It closes a robot joint's motor and carries the shaft's rear bearing. 1,500 a year. Distances run rearward from the seam with the motor housing, angles anticlockwise as seen from the rear.

- Motor housing: 70 mm outside, 60.04 mm bore. It has M2 threads at 55°, 145°, 235° and 325°, 32 mm out, and a 2 mm dowel at 45°, 32.5 mm out. The windings reach to 0.5 mm ahead of the seam, out to 55 mm diameter.
- Bearing: 27 mm outside, 4 mm wide, front face at 1 mm. It must float; a spring washer of 1 mm working height behind it pushes with 50 N.
- A hub of up to 23.4 mm turns behind the bearing; at 7.8 mm its teeth begin, 26 mm across.
- A brake, 46 mm across, begins at 7.5 mm.
- The next housing seats at 9 mm with a spigot of 66.95 mm, 1.5 mm long. M2 screws hold it at 35°, 125°, 215° and 305°, 31 mm out, and a 2 mm dowel sets its angle at 45°, also 31 mm out.
- A plug of 11.6 × 5.2 mm passes at 180°, 27.5 mm from the axis, long side tangential. Its clip needs M2 threads at 161° and 199°, 30 mm out. Thin leads pass at 270°, 26 mm out.
- It must conduct heat and stay light.

The bearing must be true to the motor's bore, so I turn the 60.01 mm spigot and the bearing seat in one chucking, from 6061-T6, which is light and conducts well. The seat is 27.01 mm, a sliding fit, and 5 mm deep: 4 for the bearing and 1 for the washer.

The axial load is only 50 N, so a 2 mm web carries the seat. It starts 1 mm behind the seam, 1.5 mm clear of the windings. A 31 mm hub stiffens the seat and stops at 7 mm, half a millimetre short of the brake. Its 24.4 mm mouth holds the washer and clears the turning hub by 0.5 mm.

The rear is milled out to a ring-shaped room with three bays. The metal between the bays takes the screws of both seams, a dowel each way and the clip's threads. A 13.2 × 6.2 mm window lets the plug through, and a curved slot at 270° the thin leads; the bays at 0° and 90° have the same slot. The rim ends at 10.4 mm, so that the next housing seats on the 9 mm face alone.

The model, in CadQuery:

```python
"""Bearing plate."""

import math
import cadquery as cq

BODY_D = 70
SHIELD_L = 10.5  # the bearing plate
EDGE = 0.3
BREAK = 0.2
TRUE_FIT = 0.01  # the bearing's play in its seat
SEAM = 0.1  # a rim stays this far off, so that the screwed faces seat
PITCH = {2: 0.4, 2.5: 0.45, 3: 0.5}  # ISO metric coarse
TAP_RUN = 1.2  # drilled on past a blind thread
M2_CLEAR = 2.2
M2_CBORE = 4.3
DOWEL_D, DOWEL_L = 2, 6  # ISO 2338
DOWEL_HOLE = DOWEL_D + 0.03  # bonded on one side: a press fit would burst the thin aluminium wall
DOWEL_DEPTH = DOWEL_L / 2 + 0.3
DOWEL_DRILL_DEPTH = DOWEL_DEPTH + 0.6


def around(count, start=0):
    return [start + k * 360 / count for k in range(count)]


def polar(radius, angle):
    return radius * math.cos(math.radians(angle)), radius * math.sin(math.radians(angle))


SHAFT_BEARING = (20, 27, 4)  # 6704-2RS
WAVE_H = 1
STATOR_D = 60
STATOR_FIT = STATOR_D + 0.04
SHIELD_PCD = 64
PIN_PCD = 65
ROOM_D, BAY_R, BAY_W, BAY_SPAN = 56, 29, 7, (-22.5, 22.5)
BAY_ANGLES = around(4)
STEP_L, BOSS_PCD = 1.5, 62
CASE_SCREW_ANGLES, PIN_ANGLE, COVER_SCREW_ANGLES = around(4, 35), 45, around(4, 55)
SHIELD_SCREW_ANGLES = COVER_SCREW_ANGLES
WAY_SPAN = (-13, 13)  # the ways through the walls lie in line, so the leads run straight to the rear
PHASE_ANGLE = 180
SHIELD_SPIGOT_D, SHIELD_SPIGOT_L, SHIELD_LIP_D, REAR_SEAT, WEB_T = STATOR_FIT - 0.03, 2, 58, 1, 2
SHIELD_HUB_D, SHIELD_HUB_Z, SHIELD_BORE, SHIELD_STEP_D = 31, 7, 24.4, 67
WAVE_SEAT = REAR_SEAT + SHAFT_BEARING[2] + WAVE_H
FLOATING_SEAT = SHAFT_BEARING[1] + TRUE_FIT  # the wave washer pushes the outer ring along it
SHIELD_FACE = SHIELD_L - STEP_L
SHIELD_GRIP = 4  # under its screws' heads
SHIELD_WAY_R, SHIELD_WAY_W, CASE_THREAD_L = 25.8, 6, 5.7
SHIELD_BAY_ANGLES = [a for a in BAY_ANGLES if a != PHASE_ANGLE]
SHIELD_OUT = [(SHIELD_SPIGOT_D, -SHIELD_SPIGOT_L, EDGE), (SHIELD_SPIGOT_D, 0), (BODY_D, 0, EDGE), (BODY_D, SHIELD_L - SEAM, EDGE)]
SHIELD_IN = [(SHIELD_LIP_D, -SHIELD_SPIGOT_L), (SHIELD_LIP_D, REAR_SEAT), (FLOATING_SEAT, REAR_SEAT, EDGE), (FLOATING_SEAT, WAVE_SEAT),
             (SHIELD_BORE, WAVE_SEAT), (SHIELD_BORE, SHIELD_HUB_Z), (ROOM_D, SHIELD_HUB_Z), (ROOM_D, SHIELD_FACE), (SHIELD_STEP_D, SHIELD_FACE),
             (SHIELD_STEP_D, SHIELD_L - SEAM, EDGE)]
CASE_WAY_R = 27.5
MOTOR_PLACE = (-CASE_WAY_R, 0)
MR30 = (11.6, 5.2, 6, 3.5)
PLUG_WINDOW = (*MOTOR_PLACE, MR30[1] + 1, MR30[0] + 1.6)
FORK_PCD = 60
FORK_ANGLES = [PHASE_ANGLE - 19, PHASE_ANGLE + 19]
WINDOW_R = 2


def corners(outside, inside):
    """The closed outline as (radius, z), with its chamfers."""
    loop, points = outside + inside[::-1], []
    for k, (d, z, *cut) in enumerate(loop):
        for near in (loop[k - 1], loop[(k + 1) % len(loop)]) if cut else ():
            run = math.hypot((near[0] - d) / 2, near[1] - z)
            points.append((d / 2 + (near[0] - d) / 2 * cut[0] / run, z + (near[1] - z) * cut[0] / run))
        if not cut:
            points.append((d / 2, z))
    return points


def arc_slots(radius, width, span, angles, z=0):
    slots = cq.Workplane("XY", origin=(0, 0, z))
    outer, inner = radius + width / 2, radius - width / 2
    for angle in angles:
        start, end = angle + span[0], angle + span[1]
        middle = (start + end) / 2
        slots = (
            slots.moveTo(*polar(outer, start))
            .threePointArc(polar(outer, middle), polar(outer, end))
            .tangentArcPoint(polar(inner, end), relative=False)
            .threePointArc(polar(inner, middle), polar(inner, start))
            .tangentArcPoint(polar(outer, start), relative=False)
            .close()
        )
    return slots


def places(pcd, angles):
    return [polar(pcd / 2, a) for a in angles]


def window(x, y, long, wide):
    return cq.Workplane("XY").box(long, wide, 2 * SHIELD_L).edges("|Z").fillet(WINDOW_R).translate((x, y, 0))


def dowel_hole():
    """Reamed, with room for chips under it; it points to -z."""
    return (
        cq.Workplane("XZ")
        .polyline([
            (0, 0),
            (DOWEL_HOLE / 2 + BREAK, 0),
            (DOWEL_HOLE / 2, -BREAK),
            (DOWEL_HOLE / 2, -DOWEL_DEPTH),
            (DOWEL_D / 2 - SEAM, -DOWEL_DEPTH),
            (DOWEL_D / 2 - SEAM, -DOWEL_DRILL_DEPTH),
            (0, -DOWEL_DRILL_DEPTH),
        ])
        .close()
        .revolve(360, (0, 0, 0), (0, 1, 0))
    )


floor = REAR_SEAT + WEB_T
plate = (
    cq.Workplane("XZ")
    .polyline(corners(SHIELD_OUT, SHIELD_IN))
    .close()
    .revolve(360, (0, 0, 0), (0, 1, 0))
)
room = cq.Workplane("XY", origin=(0, 0, floor)).circle(ROOM_D / 2).circle(SHIELD_HUB_D / 2).extrude(SHIELD_L)
plate = (
    plate.cut(room)
    .cut(arc_slots(BAY_R, BAY_W, BAY_SPAN, SHIELD_BAY_ANGLES, floor).extrude(SHIELD_L))
    .cut(arc_slots(SHIELD_WAY_R, SHIELD_WAY_W, WAY_SPAN, SHIELD_BAY_ANGLES).extrude(floor))
    .cut(window(*PLUG_WINDOW))
)
plate = (
    plate.copyWorkplane(cq.Workplane("XY", origin=(0, 0, SHIELD_L)))
    .pushPoints(places(SHIELD_PCD, SHIELD_SCREW_ANGLES))
    .cboreHole(M2_CLEAR, M2_CBORE, SHIELD_L - SHIELD_GRIP, SHIELD_L)
)
threads = places(BOSS_PCD, CASE_SCREW_ANGLES) + places(FORK_PCD, FORK_ANGLES)
plate = (
    plate.copyWorkplane(cq.Workplane("XY", origin=(0, 0, SHIELD_FACE)))
    .pushPoints(threads)
    .cskHole(2, 2 * (1 + SEAM), 90, CASE_THREAD_L)
    .pushPoints(threads)
    .hole(2 - PITCH[2], CASE_THREAD_L + TAP_RUN)
)
plate = (
    plate.cut(dowel_hole().rotate((0, 0, 0), (1, 0, 0), 180).translate((*polar(PIN_PCD / 2, PIN_ANGLE), 0)))
    .cut(dowel_hole().translate((*polar(BOSS_PCD / 2, PIN_ANGLE), SHIELD_FACE)))
)

result = plate
```
